A slide potentiometer's board stands on edge over a metal plate on the back of a glove, and one of these parts holds it at each end. Take the tapped M1.6 hole in the plate as datum: the board's rear face is 7.05 mm to the side, and its 1.8 mm mounting hole is 7.2 mm up. Solder terminals begin 10.5 mm above the plate. The board's two holes are 42 mm apart, and the slider, whose skirt is 7 mm long, must travel 30 mm between the two parts, which stop it with up to 40 N. Above the skirt, from 9.6 mm over the plate, the slider is 9 mm long, and reaches 1 mm over each part at its stop. A knock of 24 N can land sideways on the board's top edge, 16.5 mm above the plate. The plate screw must be reachable from above. Six are needed a year.

This is an angle with two screw holes, laser-cut from 1.9 mm 5052 sheet and bent once at an inside radius equal to the thickness.

The slider sets the width: 42 − 7 − 30 = 5 mm, half of it on each side of the hole. The knock sets the thickness. If one bracket takes it all, the bend sees 24 × 15.55 = 373 N mm on a section of 5 × 1.9² / 6 = 3.0 mm³, or 124 MPa against about 190 MPa yield. Across the foot's screw hole the same moment gives about 194 MPa unless the clamped screw head shares it, which is to be tested.

The foot points away from the board, so its screw is open from above. With 6.1 mm from that screw to the middle of the upright, the head of the board screw stays about 2 mm clear of the foot screw's head in plan. The upright ends 2 mm above its hole, 9.2 mm over the plate, and so stays 0.4 mm under the slider's overhang and 1.3 mm under the terminals. Both holes are 1.8 mm.

The part in build123d (millimetres):

```python
"""Sensor bracket."""

import math
from build123d import *

BOARD_Z = 10.5
MOUNT_Z = -3.3
BRACKET_T, BRACKET_R, BRACKET_W, BRACKET_TOE = 1.9, 1.9, 5, 2.5  # the sheet bears a knock on the board
BRACKET_TOP, BRACKET_CORNER = 2, 2  # over the board screw: it stays clear of the terminals
FOOT_REACH, FOOT_CORNER = 6.1, 1.5  # from the upright's middle to the foot screw
SENSOR_HOLE = 1.8


def polar(r, angle):
    """A point at that angle from the upright, leaning toward the first axis."""
    return r * math.sin(math.radians(angle)), r * math.cos(math.radians(angle))


UPRIGHT_H = BOARD_Z + MOUNT_Z - BRACKET_T / 2


def strip(plane, points, t, r):
    """The edge of a bent strip: its middle line runs through points, with the inside radius r at each."""
    with BuildSketch(plane) as section:
        with BuildLine():
            FilletPolyline(*points, radius=r + t / 2)
        trace(line_width=t)
    return section.sketch


def bracket_body(lean, height, reach, corner=0.0):
    """An angle whose bend lies at y = corner, its foot toward -y, with the board screw's hole in the upright."""
    bend = Vector(corner, BRACKET_T / 2)
    section = strip(Plane.YZ, [(corner - reach, bend.Y), bend, bend + Vector(polar(height + BRACKET_TOP, lean))], BRACKET_T, BRACKET_R)
    with BuildPart() as part:
        extrude(section, amount=BRACKET_W / 2, both=True)
        fillet(part.edges().filter_by(lambda e: abs(e.length - BRACKET_T) < 0.01).filter_by_position(Axis.Z, height, 2 * height), BRACKET_CORNER)
        with Locations(Pos(0, *tuple(bend + Vector(polar(height, lean)))[:2]) * Rot(90 - lean, 0, 0)):
            Cylinder(SENSOR_HOLE / 2, 4, mode=Mode.SUBTRACT)
    return part.part


height = UPRIGHT_H

body = bracket_body(0, height, FOOT_REACH + BRACKET_TOE, FOOT_REACH)
with BuildPart() as part:
    add(body)
    fillet(part.edges().filter_by(Axis.Z).group_by(Axis.Y)[0], FOOT_CORNER)
    Cylinder(SENSOR_HOLE / 2, 4, mode=Mode.SUBTRACT)

result = part.part
```
